In a robot's lift, this moving part ties a ball screw to the tool shaft beside it and travels 400 mm at up to 1 m/s. From the shaft's axis, it holds two 25 × 47 × 12 mm bearings for the shaft at the origin; two 16 mm guide rods, hung from below on M8 screws, at 63 mm and 40 mm either side; and at 110 mm a ball nut let in from above, with a 40 mm body and a 62 mm flange cut to 48 mm across, six M6 screws on a 51 mm circle. The lift pushes with up to 2000 N, two fixed pillars stand beside the nut with 72 mm between them, and a cover leaves 68.5 mm either side of the centreline; 200 are built a year.

The screw pushes 110 mm away from the shaft, so the part is a lever: 2000 N × 0.11 m is 220 N m at most, at the shaft. The part is 68 mm wide there, and the 47 mm bearing bores leave 21 mm of it; at 36 mm thick it carries that at about 48 MPa, well within 6061, and aluminium keeps the lifted mass low.

The outline follows the neighbours. A nose of 32 mm radius leaves 8.5 mm round the bearings, the middle widens to 108 mm for the rods, and the tail narrows to 64 mm to pass the pillars with 4 mm each side.

Thickness is three bearing widths, 36 mm. One bearing sits in each face with a 12 mm land between their outer rings, which spreads them against tilt. Their bores are 0.03 mm under size for a press fit.

The rods enter 10 mm deep seats from below, which place them square, and their screw heads are sunk in the top. I mill it from flat bar, working from both sides, and hold the bores to a close position so that shaft, rods and screw run parallel.

The model, in build123d:

```python
"""Carriage."""

import math
from typing import NamedTuple
from build123d import *

PITCH = {3: 0.5, 4: 0.7, 5: 0.8, 6: 1.0, 8: 1.25, 10: 1.5, 12: 1.75, 14: 2.0}
TAP_DRILL = {3: 2.5, 4: 3.3, 5: 4.2, 6: 5.0, 8: 6.8, 10: 8.5, 12: 10.2}
CLEARANCE = {3: 3.4, 4: 4.5, 5: 5.5, 6: 6.6, 8: 9.0, 10: 11.0, 12: 14.0, 14: 15.5}
COUNTERBORE = {4: 8.0, 5: 9.5, 6: 11.0, 8: 14.0, 10: 18.0, 12: 20.0, 14: 24.0}
DRILL_POINT = 140
GRIP = 0.03
LEAD_IN = 0.5
SHAFT_BEARING = (25, 47, 12)
ROD_OFFSET = 63
ROD_Y = 40
ROD_D = 16
SCREW_OFFSET = 110
BALL_NUT = (40, 41, 62, 12, 51, 48, 4)  # 2520: body, its length, flange, its thickness, bolt circle, flats, wiper
CARRIAGE_T = 36
CARRIAGE_R = 32
CARRIAGE_HALF = 54
CARRIAGE_TAIL = 32
CARRIAGE_SEAT = 10
FLIP = Rot(180, 0, 0)
STANDING = (Align.CENTER, Align.CENTER, Align.MIN)
HANGING = (Align.CENTER, Align.CENTER, Align.MAX)


def polar(r, angle):
    return r * math.cos(math.radians(angle)), r * math.sin(math.radians(angle))


def pair(x, y):
    return [(x, y), (x, -y)]


def on_top(points, z):
    """Places on a face that looks up."""
    return [Pos(x, y, z) for x, y in points]


def below(points, z):
    """Places on a face that looks down."""
    return [Pos(x, y, z) * FLIP for x, y in points]


class Holes(NamedTuple):
    """Equal holes; each place lies on the face, with its z pointing out of the metal."""
    places: list
    d: float
    depth: float
    tap: int = 0
    thread: float = 0
    sink: float = 0
    sink_depth: float = 0
    blind: bool = False
    ream: float = 0


def tapped(places, m, thread, through=False):
    return Holes(places, TAP_DRILL[m], thread + (0 if through else 3 * PITCH[m]), m, thread, blind=not through)


def clear(places, m, depth, counterbore=0.0):
    return Holes(places, CLEARANCE[m], depth, sink=COUNTERBORE[m] if counterbore else 0, sink_depth=counterbore)


def disc(d, z0, z1, at=((0, 0),), mode=Mode.ADD):
    with Locations(*on_top(at, min(z0, z1))):
        Cylinder(d / 2, abs(z1 - z0), align=STANDING, mode=mode)


def bore(d, z0, z1, at=((0, 0),), lead=0.0):
    """A bore from its mouth at z0 to its floor at z1."""
    disc(d, z0, z1, at, Mode.SUBTRACT)
    if lead:
        with Locations(*(on_top if z0 > z1 else below)(at, z0)):
            Cone(d / 2, d / 2 + lead, lead, align=HANGING, mode=Mode.SUBTRACT)


def drill(*groups):
    for h in groups:
        with Locations(*h.places):
            if h.thread < h.depth:
                Cylinder(h.d / 2, h.depth, align=HANGING, mode=Mode.SUBTRACT)
            if h.tap or h.ream:
                with Locations((0, 0, 0.5)):
                    Cylinder((h.tap or h.ream) / 2, h.thread + 0.5, align=HANGING, mode=Mode.SUBTRACT)
            if h.blind:
                with Locations((0, 0, -h.depth)):
                    Cone(0, h.d / 2, h.d / 2 / math.tan(math.radians(DRILL_POINT / 2)), align=HANGING, mode=Mode.SUBTRACT)
            if h.sink_depth:
                Cylinder(h.sink / 2, h.sink_depth, align=HANGING, mode=Mode.SUBTRACT)
            elif h.sink:
                Cone(h.d / 2, h.sink / 2, (h.sink - h.d) / 2, align=HANGING, mode=Mode.SUBTRACT)


def rounded(points, radii):
    """A polygon with a radius at each corner."""
    with BuildSketch() as plan:
        with BuildLine():
            Polyline(*points, close=True)
        make_face()
        for point, r in zip(points, radii):
            if r:
                fillet(plan.vertices().sort_by_distance((*point, 0))[0], r)
    return plan.sketch


ROD_POINTS = pair(ROD_OFFSET, ROD_Y)
NUT_POINT = ((SCREW_OFFSET, 0),)
BALL_NUT_BOLTS = [polar(BALL_NUT[4] / 2, a + b) for a in (0, 180) for b in (-45, 0, 45)]
CARRIAGE_HOLES = {
    "rods": clear(on_top(ROD_POINTS, CARRIAGE_T), 8, CARRIAGE_T, 10),
    "nut": tapped(on_top([(SCREW_OFFSET + x, y) for x, y in BALL_NUT_BOLTS], CARRIAGE_T), 6, 15),
}


def nosed_plan(radius, points, radii):
    """A round nose about the origin, tangents to the first point, and on through the others; symmetric about x."""
    x, y = points[0]
    touch = polar(radius, math.degrees(math.atan2(y, x) + math.acos(radius / math.hypot(x, y))))
    way = [touch, *points, *((u, -v) for u, v in points[::-1]), (touch[0], -touch[1])]
    with BuildSketch() as plan:
        add(rounded(way[::-1], [0, *radii, *radii[::-1], 0]))
        with BuildLine():
            ThreePointArc(touch, (-radius, 0), way[-1])
            Line(way[-1], touch)
        make_face()
    return plan.sketch


def carriage_plan():
    waist, tail = ROD_OFFSET + 12, SCREW_OFFSET + CARRIAGE_TAIL + 1
    return nosed_plan(CARRIAGE_R, [(ROD_OFFSET - 8, CARRIAGE_HALF), (waist, CARRIAGE_HALF), (waist + 12, CARRIAGE_TAIL), (tail, CARRIAGE_TAIL)], [12, 10, 12, 12])


with BuildPart() as carriage:
    extrude(carriage_plan(), CARRIAGE_T, dir=(0, 0, 1))
    bore(SHAFT_BEARING[1] - GRIP, CARRIAGE_T, CARRIAGE_T - SHAFT_BEARING[2], lead=LEAD_IN)
    bore(SHAFT_BEARING[1] - GRIP, 0, SHAFT_BEARING[2], lead=LEAD_IN)
    bore(SHAFT_BEARING[1] - 6, 0, CARRIAGE_T)
    bore(BALL_NUT[0], CARRIAGE_T, 0, at=NUT_POINT, lead=LEAD_IN)
    bore(ROD_D, 0, CARRIAGE_SEAT, at=ROD_POINTS, lead=LEAD_IN)
    drill(*CARRIAGE_HOLES.values())

result = carriage.part
```
